The front half of a wafer robot's column needs a cover. It keeps the lift's dust inside, where a fan draws it down, and it carries no load. It comes off for greasing and is wiped with alcohol and water.

Heights count from the base plate's top, on which the column stands.

- The frame behind has a radius of 131.85 mm. The top flange's underside is at 711 mm.
- A matching rear cover meets this one at the column's left and right. Behind each seam stands a post with M4 threads 3.3° in front of it, at 32, 233, 434 and 635 mm.
- The connector panel faces front. Its raised rim, 90.4 mm wide, runs from 14 to 459.4 mm and stands out to a radius of 133.35 mm. It should end flush with the cover.

Surroundings: class 1 air, 15 to 35 °C. Quantity: 300 a year.

With no load to carry, a sheet 1.5 mm thick is enough, and it brings the outside to the panel rim's 133.35 mm. 5052-H32 rolls to this radius without cracking. The outline, window and holes are cut flat by laser, then the sheet is rolled to a half shell, so no forming tool has to be paid for.

The shell is 710.6 mm tall and stands 0.2 mm clear of the base plate and of the top flange. It comes straight off to the front once its eight screws are out and the cables and gas tubes are off the panel, since the window closes round them. The screws' holes are 5 mm for M4, so the cover can be shifted until its gaps look even.

The window is 91.2 × 446 mm, which leaves at least 0.4 mm on either side of the panel's rim. It stops 13.6 mm above the lower edge. That strip joins the two sides under the window; without it they could spring apart at the foot.

Black anodising stands up to the wiping and can't flake as paint can.

The model, in OpenSCAD:

```openscad
// Front cover.

$fn = 96;

BASE_T = 16;
COLUMN_D = 266.7;
COVER_T = 1.5;
COVER_GAP = 0.2;
FRAME_R = COLUMN_D / 2 - COVER_T;
BOTTOM_T = 14;
FRAME_Z = BASE_T + BOTTOM_T;
FRAME_H = 687;
FRAME_TOP = FRAME_Z + FRAME_H;
HEAD_PLATE_T = 12;
REGISTER = 2;
TOP_Z = FRAME_TOP + HEAD_PLATE_T - REGISTER;
COVER_SCREW_ZS = [for (k = [0:3]) 48 + k * 201];
COVER_SCREW_ANGLE = 3.3;  // from the parting plane
SEAM_ANGLE = 0.1;         // from the parting plane
COVER_HOLE_D = 5;
WINDOW_W = 91.2;
WINDOW_H = 446;
WINDOW_Z = BOTTOM_T - COVER_GAP;
WINDOW_ANGLE = asin(WINDOW_W / 2 / FRAME_R);
PANEL_Y = 110;
eps = 0.01;

window = true;

module radial(radius, heights, angles) {
    for (a = angles, z = heights)
        rotate([0, 0, a]) translate([radius, 0, z]) rotate([0, 90, 0]) children();
}

// Hole from the origin down along -z.
module drill(diameter, depth) {
    translate([0, 0, -depth]) cylinder(d = diameter, h = depth + eps);
}

module sector(inner, outer, start, end, z0, z1) {
    rotate([0, 0, start])
        rotate_extrude(angle = end - start, $fn = 360)
            translate([inner, z0]) square([outer - inner, z1 - z0]);
}

difference() {
    sector(FRAME_R, COLUMN_D / 2, 180 + SEAM_ANGLE, 360 - SEAM_ANGLE,
           COVER_GAP, TOP_Z - BASE_T - COVER_GAP);

    radial(COLUMN_D / 2, [for (z = COVER_SCREW_ZS) z - BASE_T],
           [180 + COVER_SCREW_ANGLE, -COVER_SCREW_ANGLE])
        drill(COVER_HOLE_D, 2 * COVER_T);

    if (window)
        sector(PANEL_Y, COLUMN_D, 270 - WINDOW_ANGLE, 270 + WINDOW_ANGLE,
               WINDOW_Z, WINDOW_Z + WINDOW_H);
}
```
